A driverless pallet truck needs a floor at its front left corner that carries a sprung caster below and a safety scanner. Measure from the caster's axis. The caster's top plate has four M8 threads at ±35 along the truck and ±30 across, and pushes up with 920 N at full travel. The frame's upright web stands 103 mm inward. The skirt's inside lies 186 ahead at the web, rounds the corner at radius 67 and ends 100 outward; behind 101 a post's face stands 90 outward. At the floor's height the lifting fork frame comes to 183 behind. The scanner, 60 square with corners rounded at 8 and turned 45°, is centred 136 ahead and 5 outward. It hangs through the floor from a plate on three M5 levelling screws, 45 outward at ±18 along and 54 inward from its centre, and must lift out upward with its 11 mm plug, which stands 6 out of the middle of its inner rear side. Cables rise 147 ahead and 75 inward, and one 3 mm lead 99 ahead and 62 outward. Indoor use; 300 a year.

The outline follows the web, skirt and post, so that the plate can be welded to all three and closes the corner. It is S235, 12 mm thick, cut by laser: the caster's 920 N hardly loads it, but the M8 countersinks take 4.5 mm of it and the M5 levelling screws need thread.

The scanner's window is a 64 mm square, 2 mm clear all round, with an 18 mm notch for the plug. Turned by 45°, its front corner would end some 3 mm beyond the plate's front edge. I therefore open it there with a 28 mm wide mouth, which leaves no thin slivers.

The cable hole is 26 mm, for a grommet; the single lead gets 12 mm. The four caster holes are 9 mm and countersunk from above.

The model, in CadQuery:

```python
"""Left wing. The origin lies on the truck's centreline, 265 behind the caster's axis and 280 inward; x points to the rear, y to the truck's right, and z up from the plate's underside."""

import math
import cadquery as cq


def tan(degrees):
    return math.tan(math.radians(degrees))


PLATE = 12  # frame plates
HALF = 385
SEAM = -165
DRAFT = 3
HOUSING_T = 3
SKIRT_T = 5
CORNER_X, CORNER_R, NOSE_HALF, SKIRT_X = -442, 72, 110, -461
CORNER_Y = HALF - (SEAM - CORNER_X) * tan(DRAFT)
SKIRT_PATH = [(SKIRT_X, -NOSE_HALF), (SKIRT_X, NOSE_HALF), (CORNER_X, CORNER_Y), (SEAM, HALF)]
WEB_Y = 165
WEB_OUT = WEB_Y + PLATE
WING_REAR = -95
POST_Y = HALF - HOUSING_T - PLATE
WING_WAY = (-412, 205)
SONAR_WAY = (-364, 342)
WING_WAY_D = 26
CASTER = (-265, 280)
CASTER_HOLES = (35, 30)
SCANNER = (-401, 285)
SCANNER_SIZE = 60
SCANNER_TURN = 45  # the scanner looks out of the corner, with its blind quarter toward the truck's body
LEVEL_SCREWS = [(-18, 45), (18, 45), (0, -54)]
CLEAR = {3: 3.4, 4: 4.5, 5: 5.5, 6: 6.6, 8: 9, 10: 11, 12: 13.5}


def inset(points, by):
    """The same path, moved to its right."""
    spots, moved = [cq.Vector(*p) for p in points], []
    directions = [(b - a).normalized() for a, b in zip(spots, spots[1:])]
    for here, before, after in zip(spots, directions[:1] + directions, directions + directions[-1:]):
        reach = by / (1 + before.dot(after))
        moved.append((here.x + (before.y + after.y) * reach, here.y - (before.x + after.x) * reach))
    return moved


gap = SKIRT_T + 0.2
edge = inset(SKIRT_PATH, gap)[1:]
nose_x = edge[0][0] + (WEB_OUT - edge[0][1]) * (edge[1][0] - edge[0][0]) / (edge[1][1] - edge[0][1])
half = SCANNER_SIZE / 2 + 2

# the scanner lifts out through it, with its plug
plug = (
    cq.Workplane("XY")
    .center(0, -half)
    .rect(18, 2 * 14)
    .extrude(PLATE)
    .edges("|Z and <Y")
    .fillet(4)
)
front = cq.Workplane("XY").center(-half, half).polygon(4, 2 * 20).extrude(PLATE)
window = (
    cq.Workplane("XY")
    .rect(2 * half, 2 * half)
    .extrude(PLATE)
    .edges("|Z and (>X or <Y)")
    .fillet(8)
    .union(plug)
    .union(front)
    .rotate((0, 0, 0), (0, 0, 1), SCANNER_TURN)
    .translate((*SCANNER, 0))
)

plate = (
    cq.Workplane("XY")
    .polyline([(nose_x, WEB_OUT), edge[1], (SEAM, edge[2][1]), (SEAM, POST_Y), (WING_REAR, POST_Y), (WING_REAR, WEB_OUT)])
    .close()
    .extrude(PLATE)
    .edges(cq.selectors.NearestToPointSelector((*edge[1], PLATE / 2)))
    .fillet(CORNER_R - gap)
    .cut(window)
)

level_screws = [(SCANNER[0] + x, SCANNER[1] + y) for x, y in LEVEL_SCREWS]
plate = (
    plate.copyWorkplane(cq.Workplane("XY", origin=(0, 0, PLATE)))
    .pushPoints(level_screws)
    .hole(5)
    .pushPoints([WING_WAY])
    .hole(WING_WAY_D)
    .pushPoints([SONAR_WAY])
    .hole(12)
    # Seats for ISO 10642 heads.
    .center(*CASTER)
    .rarray(2 * CASTER_HOLES[0], 2 * CASTER_HOLES[1], 2, 2)
    .cskHole(CLEAR[8], 2 * 1.12 * 8, 90)
)

result = plate.mirror("XZ")
```
